The round tail of a barn robot needs a skin between its two flat side plates. Take the tip of the nose at floor level as datum, with x running toward the robot's middle. The side plates begin at x 315, 460 mm either side of the centreline, and reach from z 40 to z 405. A deck with a matching round edge lies behind the skin; its top is at z 366 at the tip and rises 7 degrees. The hood's lower edge is at z 382 at the tip and rises equally. Six welded tabs will hold the skin from inside, at 14, 40 and 63 degrees either side of the tip. People brush past its edges, and muck and water reach it. Yearly need: 60.

An arc through the tip and both side plates has a radius of (460² + 315²) / (2 × 315) = 493 mm. One 3.04 mm S235 strip, 1,168 mm long, is laser-cut flat and rolled to it. A single radius needs only plain rolls and no press tool.

The ends stop at x 309, which leaves a 6 mm seam to each side plate. The top edge runs from z 378 at the tip to 404 at the ends. It hides the deck's edge and stays 4 mm under the hood at the tip. The lower edge arches from z 40 at the ends to about 117 in the middle.

All edges are rounded to 0.5 mm. This is done by brushing the flat blank, before rolling makes it awkward to hold. There are no holes, since the tabs are welded on. Bare S235 would rust in muck and water, so the band is painted once the tabs are on.

The part in build123d (millimetres):

```python
"""Nose band."""

import math
from build123d import *

SHEET_T = 3.04
EDGE_ROUND = 0.5
HALF = 460  # over the side plates
GROUND = 40
SEAM_X, SEAM_GAP = 315, 6  # where the nose band meets the side plates
NOSE_R = (HALF ** 2 + SEAM_X ** 2) / (2 * SEAM_X)
BAND_TOP, BAND_RISE = 378, 0.085
BAND_ARCH = [(0, 118), (110, 116), (185, 110), (248, 99), (307, 82), (363, 67), (400, 57), (445, 50), (499, 44), (586, 40)]  # run, z


def faired(points, steps):
    """Points on the fair curve (a cubic B-spline) that these points control, steps to each span."""
    p = [points[0] * 2 - points[1], *points, points[-1] * 2 - points[-2]]
    out = []
    for k in range((len(points) - 1) * steps + 1):
        i = min(k // steps, len(points) - 2)
        t = k / steps - i
        weights = ((1 - t) ** 3, 3 * t ** 3 - 6 * t * t + 4, -3 * t ** 3 + 3 * t * t + 3 * t + 1, t ** 3)
        out.append(sum((q * (w / 6) for q, w in zip(p[i + 1:i + 4], weights[1:])), p[i] * (weights[0] / 6)))
    return out


BAND_HALF = NOSE_R * math.acos(1 - (SEAM_X - SEAM_GAP) / NOSE_R)  # its run from the tip to an end


def band_edges():
    """The nose band's outer face unrolled (the flat blank is 4 shorter): points (run, z) of its lower and of its upper edge."""
    arch = [(run * BAND_HALF / BAND_ARCH[-1][0], z) for run, z in BAND_ARCH]
    lower = faired([Vector(run, z) for run, z in [*((-run, z) for run, z in arch[:0:-1]), *arch]], 2)
    return [(p.X, p.Y) for p in lower], [(p.X, BAND_TOP + BAND_RISE * NOSE_R * (1 - math.cos(p.X / NOSE_R))) for p in lower]


lower = band_edges()[0]
at = lambda run, z, r: (NOSE_R - r * math.cos(run / NOSE_R), r * math.sin(run / NOSE_R), z)
with BuildPart() as band:
    with BuildSketch():
        with BuildLine():
            arcs = [ThreePointArc(*[at(run, 0, r)[:2] for run in (-BAND_HALF, 0, BAND_HALF)]) for r in (NOSE_R, NOSE_R - SHEET_T)]
            Line(arcs[0] @ 0, arcs[1] @ 0)
            Line(arcs[0] @ 1, arcs[1] @ 1)
        make_face()
    extrude(amount=BAND_TOP + 40)
    split(bisect_by=Plane((0, 0, BAND_TOP), z_dir=(-BAND_RISE, 0, 1)), keep=Keep.BOTTOM)
    arch = [(-BAND_HALF - 30, GROUND - 1), *lower, (BAND_HALF + 30, GROUND - 1)]
    rails = [Edge.make_spline([at(run, z, r) for run, z in arch]) for r in (NOSE_R + 5, NOSE_R - 8)]
    split(bisect_by=Face.make_surface_from_curves(*rails), keep=Keep.BOTH)
    add(band.solids().sort_by(Axis.Z)[-1], mode=Mode.REPLACE)
    fillet(band.faces().sort_by(SortBy.AREA)[-2:].edges(), EDGE_ROUND)

result = band.part
```
